- Cross member under the front deck of a tracked field carrier. It ties the two frame sides together and holds up the deck.
- Frame sides: flat plates, inner faces 1,098 mm apart. The member is welded between them.
- Deck: 9.5 mm plate lying on top of the member.
- Worst position: the feet of two lift-cylinder brackets press down through the deck, 432 mm either side of the middle. Each cylinder pulls 124 kN forward, 210 mm above a foot 330 mm long, so each front toe presses with 79 kN.
- Room: 190 mm below the deck before ground clearance suffers; 110 mm rearward from the member's centre line to the next part.
- Mud and wash water.
- 100 a year, two per carrier, both alike.

The toes press close to the frame sides, so bending is modest: 79 kN on 549 − 432 = 117 mm is 9.2 kN m. A hollow section of 120 × 160 × 8 mm, set upright, has a section modulus of about 176 cm³ with its rounded corners and sees 53 MPa. Shared evenly, the shear in the two 160 mm walls is about 31 MPa. But the toes end between the walls, 10 mm ahead of the centre line, and the brackets run back over the rear wall, which is far stiffer than the 8 mm top. If that wall takes the whole load, the foot's lever shortens to 264 mm and the press grows to 99 kN: 131 MPa in bending on that wall's half of the section, 88 cm³, and 77 MPa of shear in the one wall. S355 bears both with ease.

A flat bar on edge would take the same bending, but a closed section also resists twist when one cylinder pulls harder than the other. Its 120 mm width keeps the toes over the member even if the deck's welds pull them off line. At 160 mm deep it stays 30 mm above the clearance limit.

S355 section is stock material. Two square saw cuts at 1,098 mm finish the part: no holes, and the frame sides close its ends against mud.

The part in CadQuery (millimetres):

```python
"""Nose tube."""

import cadquery as cq

FRAME_X = 549
NOSE_TUBE = (120, 160, 8)


def window(width, height, radius):
    return cq.Sketch().rect(width, height).vertices().fillet(radius).reset()


def box_tube(width, height, wall, length):
    """A sawn hollow section along x, centred; its corners are rounded to twice the wall."""
    side = cq.Workplane("YZ", origin=(-length / 2, 0, 0))
    outside = side.placeSketch(window(width, height, 2 * wall)).extrude(length)
    inside = side.placeSketch(window(width - 2 * wall, height - 2 * wall, wall)).extrude(length)
    return outside.cut(inside)


result = box_tube(*NOSE_TUBE, 2 * FRAME_X)
```
